When a robot's climbing arm lies on a kerb, the straight run of its rubber belt is pressed inward. We need a rail that holds the belt up there and lets it slide.

The rail sits on the edge of an aluminium frame. That edge is 18 mm wide and 340 mm long, with M3 threads 50 and 150 mm each side of its middle. Undisturbed, the tips of the belt's round teeth pass 10 mm above the edge. The belt is 26 mm wide, its teeth are at 15 mm pitch, and a central rib 6 mm wide reaches 4 mm deeper than they do.

Load: 1.4 kN at the middle of the rail. Belt speed is 1.3 m/s, either way. There is no lubrication, and there is mud. Temperature runs from −20 to 69 °C. The rail wears and must be replaceable. 240 a year.

Acetal slides dry on rubber, takes up no water to speak of and wears before the belt does. The rail is 336 × 18 mm and 9.5 high, so it stays 0.5 mm under the teeth and touches only when the belt is pushed in. A groove 7 mm wide and 4.5 deep leaves two lands of 5.5 mm for the teeth and steers the rib. The ends are chamfered 3 mm, so that teeth ride up from either direction.

Heat decides the fixing. Acetal grows about 87 millionths per kelvin more than the frame. At the outer screws, 150 mm from the middle, that is 0.64 mm for 49 K. Round holes would make the rail buckle, so all four are slots with 1 mm of travel each way. The M3 button heads sit on a step 3 mm up and end 0.35 mm below the groove's floor, out of the rib's way.

I mill it from plate. Four screws release a worn rail.

The model, in CadQuery:

```python
"""Wear rail."""

import cadquery as cq

CLEARANCE = {2: 2.4, 2.5: 2.9, 3: 3.4, 4: 4.5, 5: 5.5, 6: 6.6, 8: 9}
BUTTON_HEAD = {3: 5.7, 4: 7.6, 5: 9.5, 6: 10.5, 8: 14}  # ISO 7380
TOOTH = 4
RIB = 8
RIB_WIDTH = 6
RAIL = (336, 18, 9.5)
RAIL_SCREWS = [(x, 0) for x in (-150, -50, 50, 150)]
RAIL_SEAT = 3


def make_wear_rail():
    """The belt's teeth slide on its lands over a kerb, and its groove guides the rib."""
    length, width, height = RAIL
    rail = (
        cq.Workplane("XY")
        .box(length, width, height, centered=(True, True, False))
        .faces(">Z")
        .edges("|Y")
        .chamfer(3)
        .faces(">Z")
        .workplane(origin=(0, 0, height))
        .rect(length, RIB_WIDTH + 1)
        .cutBlind(-(RIB - TOOTH + 0.5))
    )
    for z, slot in ((0, CLEARANCE[3]), (RAIL_SEAT, BUTTON_HEAD[3] + 0.5)):  # slots, as acetal grows in the heat
        rail = rail.cut(
            cq.Workplane("XY", origin=(0, 0, z))
            .pushPoints(RAIL_SCREWS)
            .slot2D(2 + slot, slot)
            .extrude(height)
        )
    return rail


result = make_wear_rail()
```
